On a walking platform's deck, this part houses the electronics and carries a battery box on top; 20 are needed a year. From the deck's middle (heel positive) and its own midline (outward positive), it holds two controllers of 48 x 39 x 17 mm at 12 and 63, with M3 threads 12 either side, leads 5 mm above them and a USB socket each, the second turned end for end, a 60 x 39 board at -67 with holes 14 and 15.5 off its centre, and a switch of 20 x 30 x 46 from 123.5 to 143.5, centred at -7 across, with M3 threads at 133.5, 8 either side; its head rises through an opening in the battery box's floor. M4 deck threads lie at -101 and 105, leads with a 22 mm plug rise from the deck at -54 to -32, four 3 mm leads enter over the heel end 15 outward, the battery box's M3 screws stand at -102.5 and 93.5, 19 either side, and there is room to ±151 along, 26 inward, where a foot binding slides up and down, and 32 outward.

The controllers set the section. They are 39 mm wide and 22 mm high with their leads, so the inside is 45 x 24 mm. With 2 mm walls and a 3 mm floor the tray is 254 x 49 x 27 mm. Printed PETG insulates and needs no mould; it prints on its floor.

Controllers and switch are screwed from below, with countersunk heads so that the floor lies flat on the deck. The board stands on four 10 mm posts, because the motor leads rise beneath it; their opening is 24 mm wide and passes the plug.

The controllers get warm, so the outer wall has six slots beside each, with a wider opening between them for its USB socket. Alone, these openings would serve one controller at most: the second is turned end for end, so the two sockets cannot both face the outer wall. Each 12 x 8 mm opening is therefore repeated straight across in the inner wall, whichever controller's socket faces inward; there the cable is plugged in with the foot binding held up. A notch 2.7 mm deep in the heel wall grips the 3 mm leads once the battery box closes it. Four columns along the walls hold inserts for that box.

The model, in CadQuery:

```python
"""Tray."""

import cadquery as cq

SEAMS = (-54, 50)
CLEAR = {3: 3.4, 4: 4.5, 5: 5.5}
SUNK_HEAD = {3: 6.72, 4: 8.96, 5: 11.2}  # ISO 10642
INSERT_HOLE_L = 9.5
PILOT_D = 2.3  # for 2.9 tapping screws
WIRE_D = 3
WIRE_WAY = 14.5
TRAY_X, TRAY_Y, TRAY_H, TRAY_FLOOR, WALL = (-108, 146), (161, 210), 27, 3, 2
BOX_X = (-63, 88)
BOSS_D = 8
TRAY_SCREW_XS = (-101, 105)
TRAY_SLOT_X, TRAY_SLOT_Z, TRAY_SLOT = 107, 16, (8, 4)  # the small opening in the inner wall
BOARD_X = -67
BOARD_POST = 10
BOARD_HOLES = [(x, y) for x in (-14, 14) for y in (-15.5, 15.5)]
MR60 = (22, 8.6, 8, 14, 6.5)
ESC_XS = (12, 63)
ESC_SCREWS = 24
SWITCH_X = 123.5
SWITCH_Y = -7
SWITCH_L = 20
SWITCH_W = 30
SWITCH_SCREWS = [(SWITCH_L / 2, y) for y in (-8, 8)]
RISER_X = (SEAMS[0], -32)
LANE_Y = SWITCH_Y + (SWITCH_W + WIRE_WAY) / 2  # the leads that enter over the heel end pass beside the switch
WIRE_GRIP = 0.9 * WIRE_D  # the battery box squeezes the silicone leads by a tenth


def block(xs, ys, zs):
    middle = (sum(xs) / 2, sum(ys) / 2, sum(zs) / 2)
    return cq.Workplane("XY", origin=middle).box(xs[1] - xs[0], ys[1] - ys[0], zs[1] - zs[0])


def about(middle, size):
    return middle - size / 2, middle + size / 2


TRAY_BOSSES = [(x, y) for x in (TRAY_X[0] + 5.5, BOX_X[1] + 5.5) for y in about(0, TRAY_Y[1] - TRAY_Y[0] - 11)]
FLOOR_SCREWS = [(x, 0) for esc in ESC_XS for x in about(esc, ESC_SCREWS)] + [(SWITCH_X + x, SWITCH_Y + y) for x, y in SWITCH_SCREWS]
TRAY_WIDE = about(0, TRAY_Y[1] - TRAY_Y[0])
TRAY_INSIDE = about(0, TRAY_Y[1] - TRAY_Y[0] - 2 * WALL)

underside = cq.Workplane(cq.Plane(origin=(0, 0, 0), xDir=(1, 0, 0), normal=(0, 0, -1)))
floor = cq.Workplane("XY", origin=(0, 0, TRAY_FLOOR))
post_tops = cq.Workplane("XY", origin=(0, 0, TRAY_FLOOR + BOARD_POST))
rim = cq.Workplane("XY", origin=(0, 0, TRAY_H))

board_points = [(BOARD_X + x, y) for x, y in BOARD_HOLES]

# a column for an insert at each boss
bosses = (
    cq.Workplane("XY", origin=(0, 0, TRAY_FLOOR))
    .pushPoints(TRAY_BOSSES)
    .box(BOSS_D, BOSS_D, TRAY_H - TRAY_FLOOR, centered=(True, True, False))
    .edges("|Z")
    .fillet(1.5)
)

tray = (
    block(TRAY_X, TRAY_WIDE, (0, TRAY_H))
    .edges("|Z")
    .fillet(1)
    .cut(block((TRAY_X[0] + WALL, TRAY_X[1] - WALL), TRAY_INSIDE, (TRAY_FLOOR, TRAY_H)))
    .union(bosses)
)
tray = tray.copyWorkplane(rim).pushPoints(TRAY_BOSSES).hole(4, INSERT_HOLE_L)
tray = tray.copyWorkplane(floor).pushPoints(board_points).circle(6.5 / 2).extrude(BOARD_POST)
tray = tray.copyWorkplane(post_tops).pushPoints(board_points).hole(PILOT_D, 9)
tray = tray.copyWorkplane(floor).pushPoints([(x, 0) for x in TRAY_SCREW_XS]).hole(CLEAR[4], TRAY_FLOOR)
# y runs the other way when seen from below
tray = (
    tray.copyWorkplane(underside)
    .pushPoints([(x, -y) for x, y in FLOOR_SCREWS])
    .cskHole(CLEAR[3], SUNK_HEAD[3], 90, TRAY_FLOOR)
)

tray = (
    tray.cut(block((RISER_X[0], RISER_X[1] + 2), about(0, MR60[0] + 2), (0, TRAY_FLOOR)))
    .cut(block((TRAY_X[1] - WALL, TRAY_X[1]), about(LANE_Y, WIRE_WAY), (TRAY_H - WIRE_GRIP, TRAY_H)))
    .cut(block(about(TRAY_SLOT_X, TRAY_SLOT[0]), (TRAY_WIDE[0], TRAY_INSIDE[0]), about(TRAY_SLOT_Z, TRAY_SLOT[1])))
)
# vents in the outer wall, and USB openings through both walls: one controller's socket faces inward
for x in ESC_XS:
    tray = tray.cut(block(about(x, 12), TRAY_WIDE, (TRAY_FLOOR + 4, TRAY_FLOOR + 12)))
    for dx in (-22, -16, -10, 10, 16, 22):
        tray = tray.cut(block(about(x + dx, 3), (TRAY_INSIDE[1], TRAY_WIDE[1]), (TRAY_FLOOR + 3, TRAY_H - 5)))

result = tray
```
